This part carries a wheel of an off-road vehicle between two suspension arms. Datum: where steering axis and axle cross; x fore and aft, y outward, z up.

- One design must serve all four corners.
- Two M12 ball studs on the steering axis, with shoulders seating at z = +74 from above and z = -74 from below.
- A round bearing housing on the axle: 72 mm pilot, shoulder at y = 42, to be welded in.
- Brake calliper on the face y = 42: two M8 bolts at x = 62, z = ±30, on either side. Its 42 mm cylinder, centred at x = 98, z = 0, reaches back past that face to y = 32, so the plate must end short of x = 77 there.
- Track-rod M12 stud at x = 140, y = -20, seating at z = 74 from above, its ball 26 mm higher. It pushes along y with up to 4.1 kN.
- Mudguard bracket at z = 74: two M8 bolts at x = -92 and -114, y = -20.
- A 74 mm drive joint passes along the axle.
- Mud, salt and stones; 600 a year.

All the seats lie on three planes: y = 42 and z = ±74. One plate folded into a C gives all three, with the drive joint passing through its open side. At 600 a year I laser-cut it from 10 mm S355 and fold it at a 15 mm inner radius.

The upper flange has a horn at each end, and the calliper holes are repeated on both sides. So one blank serves every corner, and at the front the horn without a track rod takes the mudguard.

The horn decides the thickness. The ball sits 31 mm above the plate's middle, so 4.1 kN twists the horn with 127 N m. At the outer 9 mm hole, with its width taken off the horn's, twist and shear give about 290 MPa against a yield of 355.

Folding shifts holes, so the 72.3 mm housing hole is milled afterwards. The stud holes, 12.1 mm, are drilled in a jig after welding.

The model, in build123d:

```python
"""Upright. A folded C for all four corners; one horn takes the tie rod, the other the mudguard's stay"""

import math
from build123d import *

SKIN = 2
BALL_Z = 100
STUD_SEAT = 26
BALL_STUD_HOLE = 12.1
UPRIGHT_T, WEB_V, WEB_HALF, HORN, STAY_BOLT_X = 10, 42, 76, (140, -20), (92, 114)  # v is measured outward from the kingpin
HEEL_HALF, STRONG_BEND = 44, 1.5  # half width of the upright's lower flange; inner bend radius of S355, in thicknesses
HOUSING_PILOT = 72
HOUSING_HOLE = HOUSING_PILOT + 0.3
CALLIPER_BOLT = (62, 30)
Y = Vector(0, 1, 0)
Z = Vector(0, 0, 1)
CLEAR = {3: 3.4, 4: 4.5, 5: 5.5, 6: 6.6, 8: 9, 10: 11, 12: 13}  # clearance holes


def sides(corners):
    return list(zip(corners, [*corners[1:], corners[0]]))


def normal_of(corners):
    return sum((Vector(a).cross(Vector(b)) for a, b in sides(corners)), Vector()).normalized()


def plane_of(facet, out):
    corners, n = [Vector(p) for p in facet], normal_of(facet)
    return Plane(sum(corners, Vector()) / len(corners), z_dir=n if n.dot(Vector(out)) > 0 else -n)


def on(plane, point, along):
    """Where the line through a point meets a plane."""
    return Vector(point) + along * ((plane.origin - Vector(point)).dot(plane.z_dir) / along.dot(plane.z_dir))


def runs_along(a, b, corners):
    """1 or -1 if a side of the facet lies on a-b, the same way or against it."""
    for p, q in sides(corners):
        (c, d), (e, f) = sorted(((a, b), (p, q)), key=lambda s: -(s[1] - s[0]).length)
        way = (d - c).normalized()
        lo, hi = sorted((v - c).dot(way) for v in (e, f))
        if all((v - c).cross(way).length < 1 for v in (e, f)) and min(hi, (d - c).length) - max(lo, 0) > 3:
            return 1 if (b - a).dot(q - p) > 0 else -1
    return 0


def folded(facets, out, t=SKIN, others=(), lift=0, r=None, gap=0):
    """Sheet of thickness t behind flat facets; out is the side that the first one faces, lift moves them all outward.
    Each facet is bent, at radius r, from the first earlier one that it adjoins. Where other facets meet,
    the inner edges touch and leave a groove for the corner weld."""
    r = r or t
    facets, others = [[Vector(p) for p in f] for f in facets], [[Vector(p) for p in f] for f in others]
    facets[0] = facets[0][::1 if normal_of(facets[0]).dot(Vector(out)) > 0 else -1]
    bends = {}
    for k in range(1, len(facets)):
        j, way = next((j, w) for j in range(k) for a, b in sides(facets[j]) if (w := runs_along(a, b, facets[k])))
        facets[k], bends[j, k] = facets[k][::-way], []
    solids, every = [], facets + others
    for k, corners in enumerate(facets):
        n = normal_of(corners)
        own, lines = plane_of(corners, n).offset(lift), []
        for a, b in sides(corners):
            j, sense = next(((j, w) for j, f in enumerate(every) if j != k and (w := runs_along(a, b, f))), (None, 0))
            a, b, turn = on(own, a, n), on(own, b, n), 0
            bend = bends.get((k, j), bends.get((j, k)))
            if sense:
                m = normal_of(every[j]) * -sense
                turn = math.atan2(n.cross(m).dot((b - a).normalized()), n.dot(m))
                if abs(turn) > 0.1:
                    a, b = (on(plane_of(every[j], m).offset(lift), p, (b - a).cross(n)) for p in (a, b))
            back = ((r if bend is not None else 0) + t * (turn > 0)) * math.tan(abs(turn) / 2)
            if sense and bend is None:
                back += 0.2 if j < len(facets) else gap  # two flanges of one piece leave a slit
            way = (b - a).normalized()
            lines.append((a - way.cross(n) * back, b - way.cross(n) * back, way, bend, turn))
        ends = []
        for (_, b, u, *_), (c, _, v, *_) in sides(lines):
            straight = u.cross(v).length < 0.02
            ends.append((b, c) if straight else (b + u * ((c - b).cross(v).dot(n) / u.cross(v).dot(n)),) * 2)
        for i, (_, _, way, bend, turn) in enumerate(lines):
            if bend is not None:
                bend.append((ends[i - 1][1], ends[i][0], way, n, turn))
        outline = [p for b, c in ends for p in ((b, c) if (b - c).length > 1e-3 else (b,))]
        solids.append(Solid.extrude(Face(Wire.make_polygon(outline)), n * -t))
    for (a, b, way, n, turn), (c, d, *_) in bends.values():
        a, b = a + way * max((d - a).dot(way), 0), b + way * min((c - b).dot(way), 0)
        edge = Face(Wire.make_polygon([a, b, b - n * t, a - n * t]))
        solids.append(Solid.revolve(edge, abs(math.degrees(turn)), Axis(a - n * (r + t), way) if turn > 0 else Axis(a + n * r, -way)))
    return solids[0].fuse(*solids[1:], tol=1e-4).clean() if len(solids) > 1 else solids[0]


def bar(a, b, d):
    a, b = Vector(a), Vector(b)
    return Solid.make_cylinder(d / 2, (b - a).length, Plane(a, z_dir=b - a))


def holes(d, points, way, depth=12):
    """Cutters for holes that reach depth to each side of their points."""
    way = Vector(way).normalized() * depth
    return [bar(Vector(p) - way, Vector(p) + way, d) for p in points]


z, (hx, hy) = BALL_Z - STUD_SEAT, HORN
across = lambda half, level: [(x, y, level) for x, y in half] + [(-x, y, level) for x, y in half[::-1]]
edge = [(HEEL_HALF, -z), (HEEL_HALF, -47), (WEB_HALF, -42), (WEB_HALF, z)]
web = [(x, WEB_V, h) for x, h in edge] + [(-x, WEB_V, h) for x, h in edge[::-1]]
upper = across([(WEB_HALF, WEB_V), (WEB_HALF, 12), (hx + 8, hy + 17), (hx + 17, hy + 8), (hx + 17, hy - 8), (hx + 8, hy - 17)], z)
lower = across([(HEEL_HALF, WEB_V), (HEEL_HALF, -2), (14, -17)], -z)
with BuildPart() as p:
    add(folded([web, upper, lower], Y, UPRIGHT_T, r=STRONG_BEND * UPRIGHT_T))
    add(holes(HOUSING_HOLE, [(0, WEB_V, 0)], Y), mode=Mode.SUBTRACT)
    add(holes(CLEAR[8], [(i * CALLIPER_BOLT[0], WEB_V, j * CALLIPER_BOLT[1]) for i in (-1, 1) for j in (-1, 1)], Y), mode=Mode.SUBTRACT)
    add(holes(BALL_STUD_HOLE, [(0, 0, z), (0, 0, -z), (hx, hy, z), (-hx, hy, z)], Z), mode=Mode.SUBTRACT)
    add(holes(CLEAR[8], [(s * x, hy, z) for x in STAY_BOLT_X for s in (-1, 1)], Z), mode=Mode.SUBTRACT)

result = p.part
```
